Between the two plates of a drone's hub, 74 mm apart, this panel closes the gap between two arm blocks. From the hub's centre on the lower plate, the arms leave at 30 degrees to either side of the panel's direction, and their blocks are 76 mm wide. Two round posts of 7.9 mm stand 209 mm out and 40 mm to either side; they carry the plates. An antenna bracket needs a flat seat 218 mm out, with M4 screws 9 mm either side of the middle, at heights of 12 and 64 mm. Its 2.8 mm coax enters 23 mm to one side, 63 mm up. Bracket and antenna weigh 0.4 kg, with the antenna centred 80 mm out from the seat. Sun and rain are constant. 200 panels a year.

ASA stands sun and rain, and 200 pieces a year don't pay for a mould, so the panel is printed. It stands on its lower edge. The section is the same all the way up, apart from five small cross holes, so it needs hardly any support.

The posts carry the plates, and the panel only has to be held in place. Two sleeves, 13 mm outside, slip over the posts with 0.3 mm of play all round. No screws are needed at top or bottom. The panel is 73.8 mm high and stops 0.15 mm short of each block, which leaves seams for sealant. A print of this width can stray by more than that, so its top edge and both ends are dressed to these sizes before it goes in.

The wall is 5.2 mm thick and flat where the bracket sits. Four 4.5 mm holes take its screws from inside. The bracket's weight pulls with only 0.4 × 9.81 × 80 / 52 = 6 N at the upper pair. The coax has a 4 mm hole, to be potted.

The part in CadQuery (millimetres):

```python
"""Front panel."""

import math
import cadquery as cq

ARM_Z = 760  # arm axes above the ground that the drone stands on
CLEAR = {3: 3.4, 4: 4.5, 5: 5.5, 6: 6.6, 8: 9}
BAY_H = 74  # between floor plate and deck
FLOOR_Z = ARM_Z - BAY_H / 2
DRUM_R, FRONT_Y = 232, 218
FRONT_T = 5.2
PANEL_PLAY = 0.3
SEAM = 0.15
POST_D = 7.938
POST_BOSS = 13
FRONT_POSTS = [(-40, -209), (40, -209)]
BLOCK_W = 76
MAST_SCREWS = [(x * 9, z) for x in (-1, 1) for z in (735, 787)]
COAX_X = -23
COAX_Z = 786
COAX_HOLE = 4


def sin(degrees):
    return math.sin(math.radians(degrees))


def cos(degrees):
    return math.cos(math.radians(degrees))


def polar(r, angle, across=0):
    return (r * cos(angle) - across * sin(angle), r * sin(angle) + across * cos(angle))


PANEL_H = BAY_H - 0.2


def hub_skin(inset):
    """The drum with its two flats."""
    flats = cq.Workplane("XY").rect(2 * DRUM_R, 2 * (FRONT_Y - inset)).extrude(PANEL_H)
    return cq.Workplane("XY").circle(DRUM_R - inset).extrude(PANEL_H).intersect(flats)


def hub_panel(first, posts, wall):
    """The skin between the root block at that angle and the next one, with a sleeve for each post."""
    edge = BLOCK_W / 2 + SEAM
    sector = (
        cq.Workplane("XY")
        .polyline([polar(2 * edge, first + 30), polar(400, first, edge), polar(400, first + 60, -edge)])
        .close()
        .extrude(PANEL_H)
    )
    sleeves = cq.Workplane("XY").pushPoints(posts).circle(POST_BOSS / 2).extrude(PANEL_H)
    bores = cq.Workplane("XY").pushPoints(posts).circle(POST_D / 2 + PANEL_PLAY).extrude(PANEL_H)
    return (
        hub_skin(0)
        .cut(hub_skin(wall))
        .intersect(sector)
        .union(sleeves)
        .cut(bores)
    )


front = cq.Workplane("XZ", origin=(0, -FRONT_Y, 0))
mast_holes = (
    front.pushPoints([(x, z - FLOOR_Z) for x, z in MAST_SCREWS])
    .circle(CLEAR[4] / 2)
    .extrude(-FRONT_T)
)
coax_hole = front.center(COAX_X, COAX_Z - FLOOR_Z).circle(COAX_HOLE / 2).extrude(-FRONT_T)

result = hub_panel(240, FRONT_POSTS, FRONT_T).cut(mast_holes).cut(coax_hole)
```
